Requirement: the spindle of an optical encoder, driven from a servo motor at 2000 rpm. Heights run from the front of its first bearing.

1. Two bearings, 10 × 19 × 5 mm with a 0.3 mm shim between, fill 0 to 10.3 mm. Only their inner rings, 12.8 mm across at the face, may be touched. They are pressed on.
2. A disc hub with a 10.04 mm bore follows, up to 16.5 mm.
3. In front, the bearing housing ends at −3 mm and has a 16.5 mm opening.
4. A plastic coupling piece, 26 mm across, ends at −13.6 mm. Its two opposite lugs reach 6.5 mm further, between radii 8 and 12.2 mm. They are 6.1 and 4.1 mm wide and have a sprung lip on one side, to be closed by 0.1 mm. Seen from the rear with the wide lug on top, both lips are on the right.
5. A magnet, 4 × 2 mm, at the rear end is read by a board at 18 mm. Its field must not be drawn off.

Quantity: 3,000 a year.

The magnet settles the material. A shaft of plain steel would pull its field away from the board, while stainless 303 is practically non-magnetic and turns well. The piece is turned from bar, milled for its notches and ground on the journal.

The head is 26 mm across and runs from −13.2 to −4 mm: 0.4 mm off the coupling's disc and 1 mm off the housing. Its notches are 6 and 4 mm wide and 6.5 mm deep, with one straight flank. The other flank opens at 30 degrees over the first 4.5 mm, so that the lip is bent as it slides in. A 14 mm recess of the same depth lets the cutter run out. Behind it 2.7 mm of solid metal takes the force when the second bearing is pressed on.

The neck is 12.5 mm, which bears on the inner ring alone. The journal is ground to 10.005 mm for a light press fit. A hole 4.1 mm wide and 2 mm deep sets the magnet flush, 1.5 mm from the board.

The part in FreeCAD (millimetres):

```python
"""Encoder shaft."""

import math
import FreeCAD as App
import Part
from FreeCAD import Vector

BASE_Z = 229.5
LEAD_IN = 0.5
SMALL_BEARING = (10, 19, 5)
SMALL_JOURNAL = SMALL_BEARING[0] + 0.005
TAIL_D = 14
NARROW_RELIEF_W = 0.9
RELIEF_DEEP = 0.3
COUPLING_D, COUPLING_Z, SLIDER_T, SLIDER_GAP = 26, 212.5, 3, 0.4
JAW_WIDTHS, JAW_DEEP, RAMP_DEEP, RAMP_ANGLE = (6, 4), 6.5, 4.5, 30
SPINDLE_FROM = COUPLING_Z + SLIDER_T + 2 * SLIDER_GAP - BASE_Z
SPINDLE_HEAD_TO, SPINDLE_NECK_D, SPINDLE_TO = -4, 12.5, 16.5
COUNTER_D, COUNTER_T = 4, 2  # the magnet by which the board counts turns on its battery


def figure(points):
    """A polygon."""
    return Part.Face(Part.makePolygon(points + points[:1]))


def half_section(points):
    return figure([Vector(x, 0, z) for x, z in points])


RAMP_W = RAMP_DEEP * math.tan(math.radians(RAMP_ANGLE))
JAW_LEAD_IN = (0.5, 0.5 / math.tan(math.radians(RAMP_ANGLE)))
TURNED_OVER = App.Rotation(Vector(0, 0, 1), 90) * App.Rotation(Vector(1, 0, 0), 180)


def notches():
    """Down from z = 0: the wide one on +X and the narrow one on -X. Their flanks on +Y are ramps that take in the slider's lips."""
    cuts = []
    for way, wide in zip((1, -1), JAW_WIDTHS):
        y = wide / 2
        section = [(-y - JAW_LEAD_IN[0], 0), (-y, -JAW_LEAD_IN[1]), (-y, -JAW_DEEP), (y, -JAW_DEEP), (y, -RAMP_DEEP), (y + RAMP_W, 0)]
        cuts.append(figure([Vector(0, *p) for p in section]).extrude(Vector(way * COUPLING_D, 0, 0)))
    return cuts[0].fuse(cuts[1])


SPINDLE = [(COUPLING_D / 2, SPINDLE_FROM), (COUPLING_D / 2, SPINDLE_HEAD_TO), (SPINDLE_NECK_D / 2, SPINDLE_HEAD_TO), (SPINDLE_NECK_D / 2, 0),
           (SMALL_JOURNAL / 2, 0), (SMALL_JOURNAL / 2, SPINDLE_TO - LEAD_IN), (SMALL_JOURNAL / 2 - LEAD_IN, SPINDLE_TO)]
SPINDLE_RELIEF_D, COUNTER_HOLE_D = SMALL_BEARING[0] - RELIEF_DEEP, COUNTER_D + 0.1


def tube(inside, outside, length):
    return Part.makeCylinder(outside / 2, length).cut(Part.makeCylinder(inside / 2, length))


spindle = half_section([(0, SPINDLE_FROM + JAW_DEEP), (TAIL_D / 2, SPINDLE_FROM + JAW_DEEP), (TAIL_D / 2, SPINDLE_FROM), *SPINDLE, (0, SPINDLE_TO)])
spindle = spindle.revolve(Vector(0, 0, 0), Vector(0, 0, 1), 360)
spindle = spindle.cut(tube(SPINDLE_RELIEF_D, SPINDLE_NECK_D, NARROW_RELIEF_W))
spindle = spindle.cut(notches().transformed(App.Placement(Vector(0, 0, SPINDLE_FROM), TURNED_OVER).toMatrix()))
spindle = spindle.cut(Part.makeCylinder(COUNTER_HOLE_D / 2, COUNTER_T, Vector(0, 0, SPINDLE_TO - COUNTER_T)))

result = spindle.removeSplitter()
Part.show(result)
```
